- Covers a robot's right drive wheel from above, closes the swing arm's bearings, anchors its spring and limits its swing.
- Datum: floor under the robot's centre; X ahead, Y left, Z up.
- Chassis: rim at Z 30 round an opening, X -38 to 71.3, Y -104.5 to -139.3. Bosses for 2.2 screws at (77, -99), (34, -146), (-28, -146).
- Pivot at X 55.3, Z 30: journals of 27.2 inboard and 6 outboard. The chassis holds their lower halves.
- Tyre: 70 across, centre X 0, Z 35, from Y -106 to -124; it only drops from here.
- Arm's lever: 3 thick at Y -133.1, front edge at X 66.3, swinging 27 degrees rearward. A round pip, 3 across, stands 1 proud of its rear edge to press the microswitch; at full drop it lies at Z 62.2.
- Spring: 6 across, from the lever back to X -22.5 at Z 69.5; pulls 11 N.
- Stop load: 20 N.
- A microswitch, 5.8 thick with holes 6.5 apart, must report full drop.
- Ceiling at Z 75. 60,000 a year.

One piece does five jobs here, so it is an ABS moulding with 2 mm walls, drawn straight up.

The roof lies at Z 59.3. Only over the tyre does it rise, as an arch to Z 74 that leaves 2 above the tread and 1 under the ceiling. Half bearings with 0.2 play are cut into both side walls and close on the pivot.

The lever passes through a slot 4 wide, and the slot's two ends stop the arm, so no separate stops are needed. Two pins and a screw boss on the roof hold the microswitch where the lever reaches it at full drop.

The spring hooks round a post 3 wide. Above its gusset the post is 4 deep: 11 N × 3.2 mm on that section gives about 5 MPa, low enough for ABS under constant load. A barb keeps the hook on. The mould's core reaches up through an opening in the roof to form the barb's underside, which saves a slide.

The part in build123d (millimetres):

```python
"""Right housing."""

import math
from build123d import *

DRAFT, RIB_DRAFT, SHUT_DRAFT = 1, 0.6, 3  # degrees: on shells and bosses, on tall flat walls and ribs, and on edges along which the mould's halves shut
ROOT_R = 0.6  # at the roots of ribs and bosses; the inside corners of walls have half the wall
WALL = 2
PLAY = 0.2  # between moulded faces that slide
PILOT, CLEAR, BOSS = 1.7, 2.5, 4.6
MOTOR_STAGE, MIDDLE_STAGE, FINAL_STAGE = (0.5, 12, 42), (0.6, 12, 52), (0.8, 12, 45)
FIRST_X = MOTOR_STAGE[0] * sum(MOTOR_STAGE[1:]) / 2
SECOND_X = FIRST_X + MIDDLE_STAGE[0] * sum(MIDDLE_STAGE[1:]) / 2
ARM_L = SECOND_X + FINAL_STAGE[0] * sum(FINAL_STAGE[1:]) / 2
WHEEL_R = 35
PIVOT_Z, ARM_Y, ARM_DROP = 30, 125, 27
ARM_RISE = math.degrees(math.asin((WHEEL_R - PIVOT_Z) / ARM_L))
PIVOT_X = ARM_L * math.cos(math.radians(ARM_RISE))
ARM_RIM = 9.6
SLEEVE_JOURNAL = 27.2
TRUNNION_D = 6
HORN_FOOT, HORN_FOOT_D, HORN_EYE, HORN_EYE_D, HORN_T = (3.5, 7), 15, (7, 39.5), 8, 3  # the lever that the spring pulls: ahead of and above the pivot
WELL = (-38, 71.3, 104.5, 139.3)  # the wheel's opening: x from, x to, y from, y to
HOUSING_Z, HUMP_Z, HUMP_X, HOOK_X = 59.3, 74, 30, -26
HOUSING_SCREWS = [(77, 99), (34, 146), (-28, 146)]
SPRING_Y, WHEEL_SPRING_D = ARM_Y + ARM_RIM - HORN_T / 2, 6
SWITCH_L, SWITCH_T, SWITCH_PITCH, SWITCH_FREE, SWITCH_PLUNGER_X = 12.8, 5.8, 6.5, 7.2, -1.5
SWITCH_PRESS = 1.4  # midway between its trip at 0.8 and its stop at 2.1


def polar(r, angle, centre=(0, 0)):
    return centre[0] + r * math.cos(math.radians(angle)), centre[1] + r * math.sin(math.radians(angle))


def outline(points, corner=0):
    face = Face(Wire.make_polygon(points))
    face = face if face.normal_at().Z > 0 else Face(Wire.make_polygon(points[::-1]))
    return face.fillet_2d(corner, face.vertices()) if corner else face


def rect(x0, x1, y0, y1, corner=0):
    return outline([(x0, y0), (x1, y0), (x1, y1), (x0, y1)], corner)


def tile(at, length, width, corner=0):
    return rect(at[0] - length / 2, at[0] + length / 2, at[1] - width / 2, at[1] + width / 2, corner)


def disc(at, d):
    return Face(Wire.make_circle(d / 2, Plane((*at, 0))))


def discs(points, d):
    return [disc(at, d) for at in points]


def link(a, da, b, db=None):
    """Two circles and the tangents between them."""
    ra, rb = da / 2, (db or da) / 2
    way = math.degrees(math.atan2(b[1] - a[1], b[0] - a[0]))
    turn = math.degrees(math.acos((ra - rb) / math.dist(a, b)))
    a1, a2, b1, b2 = polar(ra, way + turn, a), polar(ra, way - turn, a), polar(rb, way + turn, b), polar(rb, way - turn, b)
    return Face(Wire([Edge.make_line(a2, b2), Edge.make_three_point_arc(b2, polar(rb, way, b), b1),
                      Edge.make_line(b1, a1), Edge.make_three_point_arc(a1, polar(ra, way + 180, a), a2)]))


def prism(face, z0, z1, draft=DRAFT, on=Plane.XY):
    """The face drawn from z0 to z1. It has its own size at z0 and narrows toward z1; a negative draft widens it."""
    solid = Solid.extrude(Pos(Z=z0) * face.faces()[0], (0, 0, z1 - z0))
    if draft:
        sides = [side for side in solid.faces() if abs(side.normal_at().Z) < 0.5]
        solid = solid.draft(sides, Plane((0, 0, z0), z_dir=(0, 0, z1 - z0)), draft)
    return on.location * solid


def pad(faces, z0, z1, draft=DRAFT, on=Plane.XY, mode=Mode.ADD):
    add([prism(face, z0, z1, draft, on) for face in (faces if isinstance(faces, list) else [faces])], mode=mode)


def pocket(faces, z0, z1, draft=DRAFT, on=Plane.XY):
    pad(faces, z0, z1, draft, on, Mode.SUBTRACT)


def bosses(points, d, tip, root, on=Plane.XY):
    pad(discs(points, d), tip, root, -DRAFT, on)


def holes(points, d, z0, z1, on=Plane.XY):
    pocket(discs(points, d), z0, z1, 0, on)


def pilots(points, d, mouth, floor, on=Plane.XY, straight=None, draft=DRAFT):
    """Holes with a lead-in at their mouth; a deep one has draft beyond its straight part."""
    way = math.copysign(1, floor - mouth)
    deep = [(d / 2, mouth + way * straight), (d / 2 - (abs(floor - mouth) - straight) * math.tan(math.radians(draft)), floor)] if straight else [(d / 2, floor)]
    section = [(0, mouth), (d / 2 + 0.3, mouth), (d / 2, mouth + way * 0.3), *deep, (0, floor)]
    add([on.location * Pos(*at) * turned(section) for at in points], mode=Mode.SUBTRACT)


def turned(section, arc=360, start=0):
    """The section (radius, height), turned about Z."""
    return Rot(Z=start) * Solid.revolve(Face(Wire.make_polygon([(r, 0, z) for r, z in section])), arc, Axis.Z)


def corners(solid, inside):
    """The solid's inside or outside corners: the edges at which two faces meet at more than 20 degrees."""
    sides = {}
    for face in solid.faces():
        for edge in face.edges():
            sides.setdefault(edge, []).append(face.normal_at(edge @ 0.5))
    return [edge for edge, normals in sides.items() if normals[0].get_angle(normals[-1]) > 20 and (normals[0].cross(normals[-1]).dot(edge % 0.5) < 0) == inside]


def lies_at(edge, z):
    return all(abs((edge @ t).Z - z) < 0.001 for t in (0, 0.5, 1))


def rounded(solid, radius, mouth):
    """The solid with its outside corners rounded, but for those at the height of its mouth. Cut from a piece, it leaves round inside corners."""
    return solid.solids()[0].fillet(radius, [edge for edge in corners(solid, False) if not lies_at(edge, mouth)])


def round_roots(piece, z, radius=ROOT_R, where=lambda at: True):
    """Rounds the inside corners that lie at that height."""
    fillet([edge for edge in corners(piece.part, True) if lies_at(edge, z) and where(edge @ 0.5)], radius)


SIDE = Plane.XZ  # outlines in (x, z), drawn along -Y


def wheel_well(side, more=0):
    x0, x1, y0, y1 = WELL
    return rect(x0 - more, x1 + more, side * (y0 - more), side * (y1 + more), 2.5 + more)


def bearing_seats():
    """Half of each lies in the chassis, and half in the wheel's housing."""
    x0, x1, y0, y1 = WELL
    return [prism(disc((PIVOT_X, PIVOT_Z), d + PLAY), -(y - 3), -(y + 3), 0, SIDE) for d, y in ((SLEEVE_JOURNAL, y0 - 0.5), (TRUNNION_D, y1 + 0.5))]


def switch_screw(at):
    """Beside a microswitch whose plunger points toward +X; the screw's flange holds it on its seat."""
    return at[0] + 1.8, at[1] - (SWITCH_L + BOSS) / 2 - PLAY


def switch_mount(at, seat, face, root):
    """Two pins through the switch, and the boss for that screw."""
    way = math.copysign(1, face - seat)
    pad(discs([(at[0], at[1] + side * SWITCH_PITCH / 2) for side in (1, -1)], 1.9), seat, seat + 3.5 * way, 0)
    bosses([switch_screw(at)], BOSS, face, root)
    pilots([switch_screw(at)], PILOT, face, face - 7 * way)


def horn_back(height, drop):
    """How far ahead of the pivot the lever's rear edge lies at that height above it, with the arm dropped so far."""
    way = math.degrees(math.atan2(HORN_EYE[1] - HORN_FOOT[1], HORN_EYE[0] - HORN_FOOT[0]))
    normal = way + math.degrees(math.acos((HORN_FOOT_D - HORN_EYE_D) / 2 / math.dist(HORN_FOOT, HORN_EYE)))
    (nx, ny), (tx, ty) = polar(1, normal), polar(1, normal + drop)
    return (HORN_FOOT[0] * nx + HORN_FOOT[1] * ny + HORN_FOOT_D / 2 - height * ty) / tx


PIP_D, PIP_HIGH = 3, HOUSING_Z + SWITCH_T / 2 - PIVOT_Z
PIP_AHEAD = horn_back(PIP_HIGH, ARM_DROP) + 0.5  # where the pip that presses the lift switch lies when the arm has dropped
HORN_Z = PIVOT_Z + HORN_EYE[1]
LIFT_SWITCH_AT = (PIVOT_X + PIP_AHEAD - PIP_D / 2 + SWITCH_PRESS - SWITCH_FREE, SPRING_Y - SWITCH_PLUNGER_X)
SPRING_BACK_X = HOOK_X + 3.5


def hump(inset):
    """The arch over the wheel."""
    x, top = HUMP_X + WALL - inset, HUMP_Z - inset
    arch = outline([(-x - 1, PIVOT_Z), (x + 1, PIVOT_Z), (x + 1, top - 16), (x - 15, top), (15 - x, top), (-x - 1, top - 16)])
    return prism(rect(-x - 2, x + 2, WELL[2] - WALL + inset, ARM_Y + WALL - inset), PIVOT_Z, top, RIB_DRAFT) & prism(arch, -90, -150, 0, SIDE)


def under_hook():
    """The way through the roof and up the post's back, to the barb that keeps the spring on."""
    return prism(rect(HOOK_X - 4, HOOK_X, SPRING_Y - 2.7, SPRING_Y + 2.7), HOUSING_Z - WALL, HORN_Z + 1, SHUT_DRAFT)


def make_left_housing():
    x0, x1, y0, y1 = WELL
    under = HOUSING_Z - WALL
    gusset = [(SPRING_BACK_X + 10, under + 1), (SPRING_BACK_X, HORN_Z - WHEEL_SPRING_D / 2 - PLAY)]
    hook = outline([*gusset, (SPRING_BACK_X - 0.07, HORN_Z + 3.5), (HOOK_X - 3, HORN_Z + 3.5), (HOOK_X - 3, under + 1)])
    with BuildPart() as housing:
        pad(wheel_well(1, WALL), PIVOT_Z, HOUSING_Z, RIB_DRAFT)
        add(hump(0))
        round_roots(housing, HOUSING_Z, WALL / 2)
        pad([link((x, y), 7, (min(x, x1), min(max(y, y0 + 1), y1)), 9) for x, y in HOUSING_SCREWS], PIVOT_Z, PIVOT_Z + WALL, 0)
        add([rounded(prism(wheel_well(1), PIVOT_Z, under, RIB_DRAFT) + hump(WALL), WALL / 2, PIVOT_Z), *bearing_seats()], mode=Mode.SUBTRACT)
        slot = rect(PIVOT_X + horn_back(HOUSING_Z - PIVOT_Z, ARM_DROP), PIVOT_X + HORN_EYE[0] + HORN_EYE_D / 2, SPRING_Y - HORN_T / 2 - 0.5, SPRING_Y + HORN_T / 2 + 0.5)
        pocket(slot, under, HOUSING_Z, 0)  # its ends stop the arm
        add(prism(hook, -y0, -y1, 0, SIDE) & prism(tile((HOOK_X, SPRING_Y), 30, 3), under, HUMP_Z, RIB_DRAFT))
        add(under_hook(), mode=Mode.SUBTRACT)
        switch_mount(LIFT_SWITCH_AT, HOUSING_Z, HOUSING_Z + SWITCH_T, under + 1)
        holes(HOUSING_SCREWS, CLEAR, PIVOT_Z, PIVOT_Z + WALL)
    return housing.part


with BuildPart() as housing:
    add(make_left_housing())
    mirror(about=Plane.XZ, mode=Mode.REPLACE)

result = housing.part
```
